- Turns a roller's cradle about its stem, to even the roller's gap from end to end.
- Datum: stem axis at the swing arm's boss face; distances outward, forward and down, mm.
- Stem: 11.96 diameter, standing out 16.
- Swing arm: two pads facing forward, 14 in front of the stem and 8 outward, one 46 below it and one 84 below.
- Upper pad: M6 thread for a knobbed screw that holds a spring (16 outside, 12.4 inside, 51 N) against the lever's front.
- Lower pad: stop for an M6 × 60 adjusting screw carried by the lever, with a locknut in front.
- Tilt: up to 3°.
- Room: the swing arm reaches 17 forward; a cover wall lies 49 forward, with a slot through which the spring, the locknut and both screws pass.
- Yearly need: 300.

The lever has to leave the stem forward, turn down and present two bosses, and 300 of these a year suit a sand casting in iron. A 13 mm round bar bends through 90° on a 34 mm radius. Its parting plane runs along the middle, with 1.5° draft on hub and bosses and 2 mm of stock on the faces.

The hub is 24 mm across and 16 long like the stem, reamed 12, with an M5 set screw from above.

Both bosses are 17 mm in diameter and faced 42 mm in front of the stem. The lower one is tapped M6 for the adjusting screw. The upper has an 11 mm hole, because at 3° the boss's front face moves 42 × tan 3° = 2.2 mm across the fixed screw; the spring still bears around it.

The spring's moment is 51 × 46 = 2.3 N·m, which gives 11 MPa in the bar.

CAD program (FreeCAD, mm):

```python
"""Tilt lever. The brief's datum lies at x = -85, y = -18, z = 122; outward is -X, forward -Y, down -Z."""

import math
import FreeCAD as App
import Part
from FreeCAD import Vector

DRAFT = 1.5
AXIS = 94
KNIFE_D = 117
KNIFE_WALL = 2
EDGE_R = KNIFE_D / 2 - KNIFE_WALL
ROLLER_D = 56
ROLLER_CROWN = EDGE_R - 0.5
ROLLER_Z = AXIS + ROLLER_CROWN - ROLLER_D / 2
STEM_Y = -18
STEM_X = -85
TILT_X = -93
TILT_Y = -52
TILT_BOSS_Y = (-60, -44)
SPRING_KNOB_Z = 76
TILT_KNOB_Z = 38

X = Vector(1, 0, 0)
Y = Vector(0, 1, 0)
Z = Vector(0, 0, 1)


def polygon_face(points):
    return Part.Face(Part.makePolygon(points + points[:1]))


def cast_rod(x, ys, z, d):
    """A rod along y whose cast end has draft from the parting plane. The other end is machined flat."""
    slope = d * math.tan(math.radians(DRAFT))
    plan = polygon_face([
        Vector(x - d, ys[0], z - d),
        Vector(x + d, ys[0], z - d),
        Vector(x + d, ys[1] - slope, z - d),
        Vector(x, ys[1], z - d),
        Vector(x - d, ys[1] - slope, z - d),
    ]).extrude(Z * (2 * d))
    return Part.makeCylinder(d / 2, ys[1] - ys[0], Vector(x, ys[0], z), Y).common(plan)


def tilt_casting():
    bend = STEM_Y - TILT_Y
    section = Part.Face(Part.Wire(Part.makeCircle(6.5, Vector(TILT_X, STEM_Y, ROLLER_Z), Y)))
    elbow = section.revolve(Vector(TILT_X, STEM_Y, ROLLER_Z - bend), X, 90)
    lever = Part.makeCylinder(6.5, ROLLER_Z - bend - TILT_KNOB_Z, Vector(TILT_X, TILT_Y, TILT_KNOB_Z))

    # The hub tapers both ways from the parting plane.
    half = STEM_X - TILT_X
    end_r = 12 - half * math.tan(math.radians(DRAFT))
    hub = polygon_face([
        Vector(TILT_X - half, STEM_Y, ROLLER_Z),
        Vector(TILT_X - half, STEM_Y + end_r, ROLLER_Z),
        Vector(TILT_X, STEM_Y + 12, ROLLER_Z),
        Vector(TILT_X + half, STEM_Y + end_r, ROLLER_Z),
        Vector(TILT_X + half, STEM_Y, ROLLER_Z),
    ]).revolve(Vector(TILT_X, STEM_Y, ROLLER_Z), X, 360)

    lever = lever.fuse(elbow).fuse(hub)
    for z in (SPRING_KNOB_Z, TILT_KNOB_Z):
        lever = lever.fuse(cast_rod(TILT_X, TILT_BOSS_Y, z, 17))
    return lever.removeSplitter()


stem_bore = Part.makeCylinder(12 / 2, 19, Vector(STEM_X, STEM_Y, ROLLER_Z), -X)
screw_hole = Part.makeCylinder(5 / 2, 9, Vector(TILT_X, STEM_Y, ROLLER_Z + 12), -Z)
spring_hole = Part.makeCylinder(11 / 2, 18, Vector(TILT_X, TILT_BOSS_Y[0], SPRING_KNOB_Z), Y)
knob_hole = Part.makeCylinder(6 / 2, 19, Vector(TILT_X, TILT_BOSS_Y[0], TILT_KNOB_Z), Y)

result = tilt_casting().cut(stem_bore).cut(screw_hole).cut(spring_hole).cut(knob_hole).removeSplitter()
Part.show(result)
```
